A robot's neck folds on a fixed shaft. Your part is the lower half of the shaft's mount; a cap closes it from above, and the two meet at the shaft's axis. Measure from that axis and the neck's middle; "along" is to the rear.

- Seat: a plane 24 below the axis. M6 bolts come up through it into the cap at -36 and 48 along, ±68 across.
- Shaft: 15 thick and 138 long. From 60.75 outward each end has two flats, 12 apart and parallel to the seat.
- Neck: 120 wide, with a 1 mm shim on each side. Its round heel turns with radius 45, and it folds to the rear.
- A rubber flap rests behind the neck, 14 below the axis.
- Cables and rain pass down through the middle.

The drive's clutch slips at 30 N m, which the shaft's flats pass on to you. The drive grips the shaft 28 to one side of the middle. People see this part close up, in all weathers. 100 a year.

The shaft must not turn, so its flats need a hard, exact seat. I mill the block from 6061-T6, then polish it, since it is on show.

A pocket 5.95 mm deep and the cap's, of 6, take the flats' 12, and the cap's bolts clamp the shaft. With 6 mm here too, the halves would meet just as they reach the flats, with nothing left to squeeze, and the least play would let the shaft rock. Now the halves stand 0.05 apart until the bolts draw them down. I hold my pocket's depth within 0.01 either way, and ask the same of the cap's designer for its pocket and of the shaft's for the flats, so that at least 0.02 is left to squeeze. Each end bears over 8 mm of length and 9 of width. The drive grips the shaft 37 mm from the middle of one seat and 93 from the other's, so the nearer end takes about 21.5 of the 30 N m. There the pressure at the flats' edges is about 200 MPa, against a yield of some 240.

The block is 117 x 150 mm. Its cheeks start 61 mm from the middle, where the shims end, and are 14 thick, which leaves 3.7 mm on either side of the 6.6 mm bolt holes. Between them a window 102 mm long passes cables and rain. Its front wall clears the heel by 1 mm. The window's 5.5 mm corners suit a 10 mm cutter.

At the rear a sill is cut 14 mm down for the flap. A lip, 3 mm wide and 4 high, runs round the foot.

The part in OpenSCAD (millimetres):

```openscad
// Hinge block.
// The block's lower half, up to the pivot's axis at z = 0.

$fn = 96;
eps = 0.01;

NECK_W = 120;
BLOCK_W = 150;
BLOCK_FRONT = -53;
BLOCK_REAR = 64;
BLOCK_FOOT = -24;
PIVOT_L = 138;
PIVOT_FLATS = 12;
CHEEK_Y = NECK_W / 2 + 1;
BLOCK_SCREWS = [for (a = [-36, 48], y = [-68, 68]) [a, y]];
BLOCK_THROAT = -46;
BLOCK_SILL = 56;
BLOCK_EDGE = 8;

CLEARANCE_6 = 6.6;
BLOCK_LIP = 3;
BLOCK_LIP_H = 4;
SILL_DROP = 14;
THROAT_R = 5.5;
SHAFT_POCKET_X = 7.55;
SHAFT_POCKET_Y = PIVOT_L / 2 + 2.5;
SHAFT_POCKET_R = 2.6;
SHAFT_PINCH = 0.05;  // block and cap stand so far apart until the bolts draw them down; the pocket's depth is held within 0.01

// A rectangle with rounded corners
module oblong(x0, x1, y0, y1, radius) {
    hull()
        for (x = [x0 + radius, x1 - radius], y = [y0 + radius, y1 - radius])
            translate([x, y]) circle(r = radius);
}

// The block's plan, grown outward by a lip
module block_plan(lip = 0) {
    oblong(BLOCK_FRONT - lip, BLOCK_REAR + lip,
           -BLOCK_W / 2 - lip, BLOCK_W / 2 + lip, BLOCK_EDGE + lip);
}

module hinge_block() {
    difference() {
        union() {
            translate([0, 0, BLOCK_FOOT])
                linear_extrude(-BLOCK_FOOT) block_plan();
            translate([0, 0, BLOCK_FOOT])
                linear_extrude(BLOCK_LIP_H) block_plan(BLOCK_LIP);
        }

        // window
        translate([0, 0, BLOCK_FOOT - eps])
            linear_extrude(-BLOCK_FOOT + 2 * eps)
                oblong(BLOCK_THROAT, BLOCK_SILL, -CHEEK_Y, CHEEK_Y, THROAT_R);

        // sill
        translate([BLOCK_SILL - 20, -CHEEK_Y, -SILL_DROP])
            cube([BLOCK_REAR - BLOCK_SILL + 40, 2 * CHEEK_Y, SILL_DROP + eps]);

        // shaft pocket
        translate([0, 0, SHAFT_PINCH - PIVOT_FLATS / 2])
            linear_extrude(PIVOT_FLATS / 2 - SHAFT_PINCH + eps)
                oblong(-SHAFT_POCKET_X, SHAFT_POCKET_X,
                       -SHAFT_POCKET_Y, SHAFT_POCKET_Y, SHAFT_POCKET_R);

        // screw holes
        for (p = BLOCK_SCREWS)
            translate([p[0], p[1], BLOCK_FOOT - eps])
                cylinder(d = CLEARANCE_6, h = -BLOCK_FOOT + 2 * eps);
    }
}

hinge_block();
```
